- Pressure tube of a single-acting lift ram. The seal is on the rod, at the top; the piston only guides.
- Datum: the shoulder of the ram's foot. A 59.6 spigot, 8 long, rises from it into the tube.
- The guide piston is also 59.6 across, on a 50 rod. A loose stop tube, 57 outside, 53 inside and 843 long, stands on it round the rod and meets the gland in the collar at the end of the stroke.
- At the top the tube ends against a shoulder in a collar, 1,927 from the datum. Foot and collar are turned to suit the tube's outside and welded to it.
- Room: the tube passes through a 76 hole in the mast's upper tie.
- Pressure: 16 MPa design, 14 at the relief valve. At the end of the stroke the piston pulls on the collar, up to 45 kN with the oil's thrust.
- Hydraulic oil inside, dusty hall outside.
- 400 a year.

Because the piston doesn't seal, the bore needs to be only smooth and straight. Honed cylinder tube in S355 is sold that way, so the barrel is a length sawn at 1,927 with no turning.

A 60 bore gives the 59.6 piston 0.4 of play and leaves 5 mm round the rod for oil; where the stop tube stands, that is 1.5 inside it and 1.5 outside. With a 5 mm wall, 16 MPa makes a hoop stress of 16 x 60/10 = 96 MPa. The 45 kN end pull on 1,021 mm2 adds 44 MPa lengthwise. Both are well under the steel's 355.

The outside is then 70, which leaves 3 mm all round in the tie's hole for the scatter of a welded mast. The ends stay square: the foot's spigot centres one and the collar takes the other, so neither needs a machined joint.

The model, in build123d:

```python
"""Cylinder barrel."""

from build123d import *

PLATE = 25
FLOOR_Z = 180
FLOOR_TOP = FLOOR_Z + PLATE
MAST_Z = FLOOR_TOP + PLATE
BARREL_D = 70
BORE_D = 60
HEAD_Z = 2281
RAM_FOOT_H = 70
RAM_COLLAR_H = 62
RAM_SPIGOT = 8


def outline(points):
    """A polygon; a third number rounds that corner."""
    with BuildSketch() as sketch:
        Polygon(*[p[:2] for p in points], align=None)
        for p in points:
            if len(p) > 2:
                fillet(sketch.vertices().sort_by_distance((*p[:2], 0))[0], p[2])
    return sketch.sketch


def turn(points, mode=Mode.ADD):
    """Revolves a profile of (radius, z) about z."""
    revolve(Plane.XZ * outline(points), Axis.Z, mode=mode)


BARREL_Z, COLLAR_Z = MAST_Z + RAM_FOOT_H, HEAD_Z - RAM_COLLAR_H
BARREL_L = COLLAR_Z + RAM_SPIGOT - BARREL_Z

with BuildPart() as part:
    turn([(BORE_D / 2, 0), (BARREL_D / 2, 0), (BARREL_D / 2, BARREL_L), (BORE_D / 2, BARREL_L)])

result = part.part
```
